A folding hexacopter carries each motor at the end of a light arm. This part is the arm's length, between hinge socket and motor mount.
- Inner end: a socket bored 22.1 mm and 26.5 mm deep, whose floor is 8.5 mm from the fold axis. An M2.5 screw crosses it 13 mm from the floor, and glue fills the rest.
- Outer end: the motor's axis is 303 mm from the fold axis. Two clamps with 22 mm bores, 5.6 mm wide, grip 30 mm either side of it.
- Three motor leads run from end to end inside.
- Load: 20 N of thrust in flight, 43 N at proof, square to the arm.
- Dry outdoor use. The frame must be light and moderately priced; 1,800 arms a year.

Clamps and socket fix the outside at 22 mm; wall and material are left to choose. Stock phenolic laminate tube with a 1 mm wall is light, at about 30 g, and needs only sawing and one drilling.

The arm bends most at the socket's mouth, 268 mm from the motor. At proof that is 43 × 268 / 331 mm³ = 35 MPa, about a third of what the laminate bears. Stiffness is the price: at roughly 7 GPa, full thrust bends the tube about 5 mm, and flight tests must show whether that is acceptable.

It is 327.5 mm long. From the socket's floor this ends 336 mm from the fold axis, just past the outer clamp. The 2.7 mm cross hole goes through both walls, 13 mm from the inner end. There it lies inside the socket, away from the highest stress. The 20 mm bore leaves ample room for the leads.

CAD program (FreeCAD, mm):

```python
"""Arm tube. Z runs along it from the outer end, at 0, to the inner end, at ARM_L.
SOCKET_FLOOR and CROSS_Z are places from the fold axis instead, negative towards the motor."""

import FreeCAD as App
import Part
from FreeCAD import Vector

M25_CLEAR = 2.7
ARM_D, TUBE_WALL = 22, 1            # the tubes come ground, up to 0.05 under size
SOCKET_FLOOR = -8.5
CROSS_Z = -21.5
ARM_L = 327.5
ARM_HOLE = (ARM_L - (SOCKET_FLOOR - CROSS_Z), M25_CLEAR)       # place and size
d = ARM_D
length = ARM_L
wall = TUBE_WALL
hole = ARM_HOLE

part = Part.makeCylinder(d / 2, length).cut(Part.makeCylinder(d / 2 - wall, length))
if hole:
    part = part.cut(Part.makeCylinder(hole[1] / 2, 2 * d, Vector(-d, 0, hole[0]), Vector(1, 0, 0)))

result = part
Part.show(result)
```
